A carriage hangs on two 30 mm guide rods by four of these blocks, 40 a year in all, and each holds a pressed bronze bush of 38 mm outside and 50 mm length. The rod's axis runs 30 mm below a milled seat on the carriage, 84 mm wide across the rod, through which two M8 screws come down 22 mm to either side of the axis; at two of the four a rubber bellows grips the last 10 mm of the bush, so that much must stand out of the block. Screw heads on a cover pass 50 mm below the axis, and a block carries about 1 kN downward, or 2 kN when the load sits in one corner.

The seat is 30 mm above the rod's axis, so a 60 mm square bar with its bore in the middle is right as bought. Bright S235 has faces true enough to bolt to a milled seat, and only the bore and two threads are left to make. Its underside is 30 mm below the axis, 20 mm clear of the cover's screws.

The block is 40 mm long. The 50 mm bush then stands out 10 mm for the bellows. The 38 mm bore leaves walls of 11 mm, which keep their shape when the bush is pressed in.

The M8 threads are 18 mm deep, more than twice their diameter. They pass beside the bore, and their core holes end about 1.3 mm from it at the nearest point. That is the tight spot: the drill's depth must be held.

CAD program (build123d, mm):

```python
"""Bush block: z runs along the rod and +y is up, toward the seat; the origin lies on the rod's axis, midway along the block."""

from build123d import *

PITCH = {3: 0.5, 4: 0.7, 5: 0.8, 6: 1, 8: 1.25, 10: 1.5, 12: 1.75, 16: 2}
GUIDE_BUSH = 38
BUSH_BLOCK = 60
BUSH_BLOCK_L = 40
BUSH_SCREWS = (-22, 22)


def holes(places, d, depth, facing=(0, 0, 1)):
    """Holes into a face that looks along facing; places with two numbers lie on top of a plate of that depth."""
    with Locations(*[Plane((*p, depth)[:3], z_dir=facing) for p in places]):
        Cylinder(d / 2, depth, align=(Align.CENTER, Align.CENTER, Align.MAX), mode=Mode.SUBTRACT)


def tapped(places, size, depth, facing=(0, 0, 1)):
    """Blind threads, with the core hole three pitches deeper."""
    holes(places, size, depth, facing)
    holes(places, round(size - PITCH[size] + 0.01, 1), depth + 3 * PITCH[size], facing)


with BuildPart() as piece:
    Box(BUSH_BLOCK, BUSH_BLOCK, BUSH_BLOCK_L)
    holes([(0, 0, BUSH_BLOCK_L / 2)], GUIDE_BUSH, BUSH_BLOCK_L)
    tapped([(s, BUSH_BLOCK / 2, 0) for s in BUSH_SCREWS], 8, 18, (0, 1, 0))

result = piece.part
```
